Make a cover that gives a vehicle's control panel a clean face and shields the edges of the devices. They are mounted in a lid below and must stay visible and usable. Coordinates in mm: x from the centre line, y negative toward the front.

- Stands on six spacers, 10 high, with M4 screws at (±160, −106), (−160, −204), (161, −165), (±112, −225).
- Five buttons, 29 across and 13 high: (−94, −120), (−94, −165), (−94, −210), (94, −133), (94, −197).
- Emergency stop with a 40 mm head, on a flat yellow collar 54 across: (−141, −165).
- Screen 128 × 102, 7 high: (0, −165).
- Breaker, body 18 × 45, switched by finger: (140, −141). Its lever is 10 high and reaches 18 from the body's middle.
- Gauge 36 × 24: (142, −195).
- Room: x ±181; a handle begins at y −239; the lid's front corners are cut at 28°.
- Carries no load but a leaning hand. Indoor use, 200 a year.

It only covers, but 2 mm S235 on six supports is too weak for a leaning hand. The strip behind the screen is 14.5 mm wide and 129 mm long, with no spacer under it. Even with its ends held fast, 200 N at its middle give 200 × 129 / 8 = 3225 N mm, or 334 MPa, against a yield of 235 MPa; the strip in front of the screen, 20.5 mm wide, reaches 236 MPa. Two plastic bars, 10 mm high, 10 mm wide and 150 mm long, must be glued to the lid under these strips, with their middles at (0, −106) and (0, −227). They carry both strips along their whole length, so a hand presses them onto the bars and doesn't bend them. One more spacer in the middle of each would not do: its 4.5 mm hole leaves 10 mm of the back strip, and half the span still gives 242 MPa there. It is laser-cut flat and powder-coated, with no bends.

The openings follow the devices with a small gap. Buttons get 30.5 mm holes, 0.75 mm clear all round; the plate's top lies 12 mm above the lid, so their rims stand 1 mm proud. The screen and gauge windows are 0.5 mm clear on every side. The emergency stop gets 44 mm, so its head can be pushed and twisted without rubbing. But the plate hides the stop's yellow collar except for a 2 mm ring, and an emergency stop needs a yellow background (ISO 13850). So a ring of yellow polyester film, 54 mm outside and 45 mm inside, is stuck round the hole on the plate's face, after powder-coating. It ends 1 mm short of the plate's edge. The breaker's window is 26 mm wide for a finger, and 60 mm long. A 43 mm window would hide the ends of the breaker's body, but it is too short: the lever's tip lies 2 mm below the plate's top and would be only 3.5 mm from the window's end, so a finger couldn't get behind it. 60 mm give the finger 12 mm there; the ends of the body then show. This leaves 12 mm of plate behind the window, and 11.5 mm between it and the gauge's.

The outline is 338 × 138 mm. It stops 2 mm short of the handle, and its front corners are cut back at 25°, close to the lid's 28°. The edge strip beside the emergency stop's hole is only 6 mm wide; a spacer stands near each end of it. All outer corners are rounded to 3 mm because hands pass over them.

The model, in OpenSCAD. It shows the plate alone, without the two plastic bars and the yellow ring:

```openscad
// Control plate.

$fn = 96;

PANEL_HALF = 169;
PANEL_Y = [-99, -237];
PANEL_CLIP = [55, 26];
PANEL_T = 2;
PANEL_SCREWS = [[-160, -106], [160, -106], [-160, -204], [161, -165], [-112, -225], [112, -225]];
ROW_Y = -165;
BUTTON_X = 94;
BUTTONS = [[-BUTTON_X, ROW_Y + 45], [-BUTTON_X, ROW_Y], [-BUTTON_X, ROW_Y - 45], [BUTTON_X, ROW_Y + 32], [BUTTON_X, ROW_Y - 32]];
MUSHROOM = [-141, ROW_Y];
SCREEN = [128, 102];
BREAKER = [140, -141];
GAUGE = [142, -195];
CLEAR_M4 = 4.5;
eps = 0.01;

module drill(places, d) {
    for (p = places)
        translate([p[0], p[1], -eps])
            cylinder(d = d, h = PANEL_T + 2 * eps);
}

module window(place, size) {
    translate(place)
        square(size, center = true);
}

module outline() {
    back = PANEL_Y[0];
    front = PANEL_Y[1];
    dx = PANEL_CLIP[0];
    dy = PANEL_CLIP[1];
    difference() {
        offset(r = 3)
            offset(delta = -3)
                polygon([
                    [-PANEL_HALF, back],
                    [-PANEL_HALF, front + dy],
                    [dx - PANEL_HALF, front],
                    [PANEL_HALF - dx, front],
                    [PANEL_HALF, front + dy],
                    [PANEL_HALF, back]
                ]);
        window([0, ROW_Y], [SCREEN[0] + 1, SCREEN[1] + 1]);
        window(BREAKER, [26, 60]);  // leaves room for a finger behind the breaker's lever
        window(GAUGE, [37, 25]);
    }
}

difference() {
    linear_extrude(height = PANEL_T)
        outline();
    drill(BUTTONS, 30.5);
    drill([MUSHROOM], 44);  // a ring of yellow film, 54 x 45, is stuck round it
    drill(PANEL_SCREWS, CLEAR_M4);
}
```
